- Neck of a small robot: turns in the base, and the head nods on it.
- Datum: where the nod axis (x) crosses the upright swivel axis (z); y to the rear.
- Bearings: 10 mm bore, z -35.8 to -31.8 and -29.6 to -25.6; inner rings 11.6 across.
- Gear hub below: socket 4.1 mm wide in y about y = 0.3, floor -38.2, mouth -36.5; two 1.7 mm screws at x ±3.3.
- A plug of 2.8 × 5 mm passes up the middle.
- Head: bush faces at x ±17.0, steel pins 2 × 10 mm.
- Nod pinion, on the head: 15 teeth, module 0.5, shift +0.2, 18.85 mm from the nod axis, x 11.4 to 15.2; travels from 10.5° to 34° below level, behind. Ratio 4:1.
- Head's plate, 3.8 to 5.4 mm from the nod axis, leans back 25° at rest and must be stopped at 17° up from there, against 1.1 N m. It has two windows for this, x ±10.7 to ±17.3, each from 1.2 mm below the nod axis to 3.7 mm above it, measured along the plate.
- Loads: 100 N down, 1.8 N m bending at the upper bearing, 1 N m twist.
- 30,000 a year.

Stem, arms and gear sector are one moulding, so nothing can shift between the two axes. PA6-GF30 gives the stiffness.

The stem is 9.97 mm across, with a slot of 3.2 × 7.6 mm for the plug. At the upper bearing 1.8 N m gives 1,800 × 4.9 / 368 = 24 MPa, well within the material. Two flats, 0.1 mm deep, keep the mould's parting line off the bearings. Below, the stem becomes two legs, 4 mm wide, for the hub's socket and screws.

A 4:1 ratio means a 60-tooth circle, but the pinion travels only 23.5 degrees, so seven teeth on the right arm are enough. A short beak beside each pivot lies flat against the head's plate at 17 degrees up and stops the nod, with a contact pressure of about 14 MPa.

The arms end at x ±16.85, which leaves 0.15 mm of play at each bush. The pin holes are moulded small and reamed in line, because the nod binds if they disagree.

The part in FreeCAD (millimetres):

```python
"""Yoke."""

import FreeCAD as App
import Part
from FreeCAD import Vector
from math import acos, cos, degrees, pi, radians, sin, tan

DRAFT, CORE_DRAFT = 1, 0.6
SMALL_SCREW = (1.7, 6)
SMALL_PILOT = 1.35
BALL_R = 39
BALL_Z = 49.5
LEAN = 25
NOD_RANGE = (-5, 15)
MODULE, PRESSURE_ANGLE, SHIFT, BACKLASH = 0.5, 20, 0.2, 0.12
SECTOR_TEETH = 60
SECTOR_COUNT = 7
BEARING_BORE = 10
BEARING_W = 4
BEARING_SPAN = 6.2
INNER_RING_D = 11.6
STEM_PLAY = 0.03
STEM_FLAT = 0.1
WAVE_FITTED_H = 0.7
HUB_D = 13.2
HUB_TOP_Z = 13
HUB_FLOOR_Z = 9.8
HUB_SCREW_X = 3.3
STEM_Z = 11.3
HORN_GAP = 0.3
LEG_W = 4
LEG_Y = 0.3
BEARING_Z = HUB_TOP_Z + WAVE_FITTED_H
SHOULDER_Z = BEARING_Z + BEARING_SPAN + BEARING_W
CABLE_WAY = (3.2, 7.6, 1)  # passes a JST SH plug, 2.8 x 5, with its wires folded
CHEEK_X = 17.8
PIN_D = 2
BUSH_FLANGE = (5.6, 0.8)
ARM_X, ARM_T, ARM_FOOT_W, ARM_EYE_D, TRUNNION_D, END_PLAY = 13.9, 2.7, 10, 6.4, 5.4, 0.15
CROSSBAR_Z, CROSSBAR_T = SHOULDER_Z + 0.7, 3.5
BEAK_L = 5.3
BEAK_W = 2.4
NOD_STOPS = (NOD_RANGE[0] - 1.5, NOD_RANGE[1] + 2)
NOD_MOTOR_ANGLE = 8
ORIGIN, X_AXIS, Y_AXIS, Z_AXIS = Vector(0, 0, 0), Vector(1, 0, 0), Vector(0, 1, 0), Vector(0, 0, 1)


def polar(r, angle):
    return (r * cos(radians(angle)), r * sin(radians(angle)))


def post(d, tip, root, draft=DRAFT):
    """A drafted round post, d across at its tip."""
    radii = (d / 2, d / 2 + abs(root - tip) * tan(radians(draft)))
    return Part.makeCone(*(radii if tip < root else radii[::-1]), abs(root - tip), Vector(0, 0, min(tip, root)))


def rib(length, thick, tip, root, draft=DRAFT):
    """A drafted rib, length by thick at its tip."""
    grow = 2 * abs(root - tip) * tan(radians(draft))
    wires = []
    for x, y, z in ((length / 2, thick / 2, tip), ((length + grow) / 2, (thick + grow) / 2, root)):
        wires.append(Part.makePolygon([Vector(-x, -y, z), Vector(x, -y, z), Vector(x, y, z), Vector(-x, y, z), Vector(-x, -y, z)]))
    return Part.makeLoft(wires, True, True)


def pilot(d, mouth, floor):
    """A cored hole for a thread-forming screw, d across at half its depth."""
    return post(d - abs(floor - mouth) * tan(radians(CORE_DRAFT)), floor, mouth, CORE_DRAFT)


def spun(points):
    """The solid that an outline of (radius, z) points sweeps about z."""
    outline = [Vector(r, 0, z) for r, z in points]
    return Part.Face(Part.makePolygon(outline + outline[:1])).revolve(ORIGIN, Z_AXIS, 360)


def tooth_row(x, teeth, shift, count, first=0):
    """The edges of count involute teeth in the plane at x, anticlockwise from the one at the angle first."""
    pitch_r, alpha = MODULE * teeth / 2, radians(PRESSURE_ANGLE)
    base_r, root_r, tip_r = pitch_r * cos(alpha), pitch_r + MODULE * (shift - 1.25), pitch_r + MODULE * (shift + 1)
    thick = MODULE * (pi / 2 + 2 * shift * tan(alpha)) - BACKLASH / 2

    def half(r):
        roll = acos(min(base_r / r, 1))
        return degrees(thick / 2 / pitch_r + tan(alpha) - alpha - tan(roll) + roll)

    flank, edges = (root_r, (root_r + tip_r) / 2, tip_r), []
    for k in range(count):
        at = first + k * 360 / teeth
        start, end = [Vector(x, *polar(root_r, at + side * 180 / teeth)) for side in (-1, 1)]
        rise = [Vector(x, *polar(r, at - half(r))) for r in flank]
        fall = [Vector(x, *polar(r, at + half(r))) for r in flank[::-1]]
        edges += [
            Part.LineSegment(start, rise[0]).toShape(),
            Part.Arc(*rise).toShape(),
            Part.LineSegment(rise[-1], fall[0]).toShape(),
            Part.Arc(*fall).toShape(),
            Part.LineSegment(fall[-1], end).toShape(),
        ]
    return edges


def rounded_rectangle(length, width, r, z):
    corners = []
    for k, (sx, sy) in enumerate(((1, 1), (-1, 1), (-1, -1), (1, -1))):
        centre = Vector(sx * (length / 2 - r), sy * (width / 2 - r), z)
        corners.append([centre + Vector(*polar(r, 90 * k + a), 0) for a in (0, 45, 90)])
    edges = []
    for k, corner in enumerate(corners):
        edges.append(Part.Arc(*corner).toShape())
        edges.append(Part.LineSegment(corner[-1], corners[(k + 1) % 4][0]).toShape())
    return Part.Wire(edges)


def cable_way(z0, z1):
    """The plug's slot through the crossbar and stem, widening a little from z0 to z1."""
    length, width, r = CABLE_WAY
    grow = abs(z1 - z0) * tan(radians(0.5))
    return Part.makeLoft([
        rounded_rectangle(length, width, r, z0),
        rounded_rectangle(length + 2 * grow, width + 2 * grow, r + grow, z1),
    ], True, True)


def make_yoke(pin_hole=PIN_D):
    """About the nod axis: a hollow stem through both bearings, which ends in two legs, a crossbar, and two arms, the right one with the sector."""
    stem_z, shoulder_z = STEM_Z - BALL_Z, SHOULDER_Z - BALL_Z
    bar_z, bar_top, stem_r = CROSSBAR_Z - BALL_Z, CROSSBAR_Z + CROSSBAR_T - BALL_Z, (BEARING_BORE - STEM_PLAY) / 2
    pitch, inner_x, trunnion_x = 360 / SECTOR_TEETH, ARM_X - ARM_T, CHEEK_X - BUSH_FLANGE[1] - END_PLAY
    first = NOD_MOTOR_ANGLE - LEAN - 4 * pitch
    root_r = MODULE * (SECTOR_TEETH / 2 - SHIFT - 1.25)
    low, high = polar(root_r, first - pitch / 2), polar(root_r, first + (SECTOR_COUNT - 0.5) * pitch)

    parts = []
    for side in (-1, 1):
        x, eye_r = side * ARM_X, ARM_EYE_D / 2
        inward = Vector(-side * (ARM_T + 1), 0, 0)
        foot = Part.makePolygon([Vector(x, y, z) for y, z in (
            (-eye_r, 0), (-ARM_FOOT_W / 2, bar_top), (-ARM_FOOT_W / 2, bar_z),
            (ARM_FOOT_W / 2, bar_z), (ARM_FOOT_W / 2, bar_top), (eye_r, 0))])
        eye = Part.Arc(Vector(x, eye_r, 0), Vector(x, 0, eye_r), Vector(x, -eye_r, 0)).toShape()
        parts.append(Part.Face(Part.Wire(foot.Edges + [eye])).extrude(inward))
        if side > 0:
            web = Part.makePolygon([Vector(x, y, z) for y, z in (high, (0, 0), (0, -root_r), low)])
            teeth = tooth_row(x, SECTOR_TEETH, -SHIFT, SECTOR_COUNT, first)
            parts.append(Part.Face(Part.Wire(teeth + web.Edges)).extrude(inward))
        parts.append(post(TRUNNION_D, trunnion_x, ARM_X).rotated(ORIGIN, Y_AXIS, side * 90))
        # just past the top of the nod, each beak lies flat on the lower end of its window in the head's plate
        beak_x = min(side * (inner_x - 1), side * trunnion_x)
        beak = Part.makeBox(trunnion_x - inner_x + 1, BEAK_W, BEAK_L, Vector(beak_x, -BEAK_W / 2, 0))
        parts.append(beak.rotated(ORIGIN, X_AXIS, 90 - LEAN - NOD_STOPS[1]))
    crossbar = Part.makeBox(2 * ARM_X, ARM_FOOT_W, CROSSBAR_T, Vector(-ARM_X, -ARM_FOOT_W / 2, bar_z))
    yoke = crossbar.multiFuse(parts).removeSplitter()
    yoke = yoke.cut(rib(2 * inner_x - 0.6, 2 * BALL_R, bar_top, ARM_EYE_D, 0.5)).removeSplitter()

    corners = [
        e for e in yoke.Edges
        if e.BoundBox.XLength < 0.01 and e.BoundBox.ZLength < 0.01
        and abs(e.CenterOfMass.z - bar_top) < 0.01 and abs(e.CenterOfMass.x) < inner_x
    ]
    yoke = yoke.makeFillet(1.2, corners)

    stem = spun([(0, stem_z), (stem_r - 0.3, stem_z), (stem_r, stem_z + 0.5), (stem_r, shoulder_z), (INNER_RING_D / 2, shoulder_z), (INNER_RING_D / 2, bar_z + 1), (0, bar_z + 1)])
    yoke = yoke.fuse(stem).removeSplitter()

    # two shallow flats keep the mould's parting line off the bearings
    flats = []
    for side in (-1, 1):
        y = side * (stem_r - STEM_FLAT + 1)
        flats.append(Part.makeBox(BEARING_BORE, 2, SHOULDER_Z, Vector(-BEARING_BORE / 2, y - 1, shoulder_z - SHOULDER_Z)))
    yoke = yoke.cut(flats).removeSplitter()

    leg_sides = []
    for side in (-1, 1):
        y = LEG_Y + side * (LEG_W + BEARING_BORE) / 2
        z = HUB_TOP_Z + HORN_GAP - BALL_Z
        leg_sides.append(Part.makeBox(HUB_D, BEARING_BORE, BEARING_W, Vector(-HUB_D / 2, y - BEARING_BORE / 2, z - BEARING_W)))
    yoke = yoke.cut(leg_sides).removeSplitter()

    holes = [cable_way(bar_top, stem_z)]
    for side in (-1, 1):
        screw = pilot(SMALL_PILOT, stem_z, HUB_FLOOR_Z + SMALL_SCREW[1] + 0.7 - BALL_Z)
        holes.append(screw.translated(Vector(side * HUB_SCREW_X, 0, 0)))
        pin = Part.makeCylinder(pin_hole / 2, CHEEK_X - inner_x + 1, Vector(0, 0, inner_x - 1))
        holes.append(pin.rotated(ORIGIN, Y_AXIS, side * 90))
    return yoke.cut(holes).removeSplitter()


result = make_yoke()
Part.show(result)
```
